- Service cover on the flat roof of a boat's camera head. Opened by hand, without tools, to reach the control board.
- Datum: the centre of the roof's opening, which is 130 wide and 286 long.
- Four wing screws enter the roof on a rectangle of 158 × 316. Each has a shoulder 8 in diameter and 8 long that bottoms on the roof, and a 21 mm collar.
- A foam seal follows the same rectangle: 8 wide, with 20 mm rings round the screws. It must end up 4 thick, and pushes back with about 0.2 N per mm of length.
- The roof is flat for 123 to each side and 216 forward. A bracket's feet begin 192 aft.
- Rain, hosing and sun.
- 200 a year.

The wing screws fix the thickness. Their shoulders are 8 mm long and the foam must stay 4 mm thick, so the lid is 4 mm plate. The foam can't be crushed by a strong hand.

The plate also has to stay flat between screws 316 mm apart. Taking half the lid's width as a beam, the seal bends it by about 0.7 mm, out of 2 mm of squeeze if the foam starts at 6. At 2 mm thick it would be an eighth as stiff and leave the seal little squeeze midway between the screws. So I keep it flat and thick; a folded rim on thinner sheet would need bends and corner welds.

It measures 196 × 362 mm with 12 mm corners, which covers the seal's rings by 9 mm at the sides and 13 mm at the ends and still clears the bracket by 11 mm. Four 8.5 mm holes fit the shoulders. Laser cut from 5052 and powder coated, it needs no other work.

The model, in FreeCAD:

```python
"""Head lid. z = 0 is its underside, which lies 4 above the roof; x = y = 0 is the centre of the roof's opening."""

import FreeCAD as App
import Part
from FreeCAD import Vector

HANDS = (1, -1)  # port, starboard
HATCH_T = 4
HATCH_SHOULDER = 8
HEAD_LID = (196, 362)
HEAD_LID_SCREWS = (158, 316)


def grid(width, length):
    return [Vector(i * width / 2, j * length / 2, 0) for i in HANDS for j in HANDS]


def cover(size, thickness, radius, screw_holes, hole):
    width, length = size
    plate = Part.makeBox(width, length, thickness, Vector(-width / 2, -length / 2, 0))
    corners = [e for e in plate.Edges if abs(e.BoundBox.ZLength - thickness) < 0.01]
    plate = plate.makeFillet(radius, corners)
    drills = [Part.makeCylinder(hole / 2, thickness + 2, place - Vector(0, 0, 1)) for place in screw_holes]
    return plate.cut(drills)


size = HEAD_LID
screws = HEAD_LID_SCREWS

result = cover(size, HATCH_T, 12, grid(*screws), HATCH_SHOULDER + 0.5)
Part.show(result)
```
